- Keeps rotor vibration from the motion sensors on a drone's flight board. The rotors turn at 11,000 to 16,500 rpm, or 183 to 275 Hz.
- Each of four corners has a plastic post, 3.5 mm across at its foot and 3.4 at its top, 5.2 mm high, on a 6 mm shoulder. The shoulder is the datum.
- The board is 1.2 mm thick, with a 5 mm hole at each post. Its underside must lie 2 mm above the shoulder.
- A screw with a 5.2 mm washer head goes into the post's top.
- The board must not touch post or screw, and is fitted by hand.
- Air up to 40 °C outside, warmer within.
- 240,000 a year.

Every path from post to board has to pass through something soft. A grommet does that with one piece: a 5 mm waist fills the board's hole, and 6.4 mm collars lie above and below. Both collars are 2 mm high, so the board is held equally softly up and down, and sits at the height asked for.

Silicone stays soft in cold and heat, but the usual 40 Shore A, with a modulus of about 1.7 MPa, is too stiff here. The board bears on a ring of 12.5 mm² and 2 mm of rubber, so each damper would have 1.7 × 12.5 / 2 = 10.6 N/mm. With its parts the board weighs about 10 g, an estimate. On four such dampers it would resonate near 330 Hz, and the rotors' vibration would reach the sensors 1.5 to 3.4 times enlarged.

The damper is therefore of silicone of Shore 00 30, about 0.1 MPa. The same sum then gives 0.6 N/mm and a resonance near 80 Hz, and about a quarter of the vibration at 183 Hz gets through, less at 275 Hz. That is for up and down; sideways the thin waist is stiffer. Such silicone is injected as a liquid into a heated mould, where two slides form the waist.

The damper is 5.2 mm high, the same as the post. The screw's washer therefore stops on the post and closes the stack without crushing the rubber, so stiffness doesn't depend on how hard the screw is driven. The bore follows the post's taper with at most 0.04 mm of play. The upper collar is bevelled to 5.2 mm, which helps it through the hole. The isolation itself must be measured, sideways too.

CAD program (CadQuery, mm):

```python
"""Board damper, of silicone of Shore 00 30; the usual 40 Shore A would enlarge the rotors' vibration."""

import cadquery as cq

DAMPER_Z, DAMPER_H = 92.5, 5.2
FLIGHT_Z = 94.5
FLIGHT_T = 1.2


low, high = FLIGHT_Z - DAMPER_Z, FLIGHT_Z + FLIGHT_T - DAMPER_Z
result = (
    cq.Workplane("XZ")
    .polyline([(1.76, 0), (2.8, 0), (3.2, 0.8), (3.2, low), (2.5, low), (2.5, high), (3.2, high),
               (3.2, DAMPER_H - 0.8), (2.6, DAMPER_H), (1.72, DAMPER_H)])
    .close()
    .revolve(360, (0, 0, 0), (0, 1, 0))
)
```
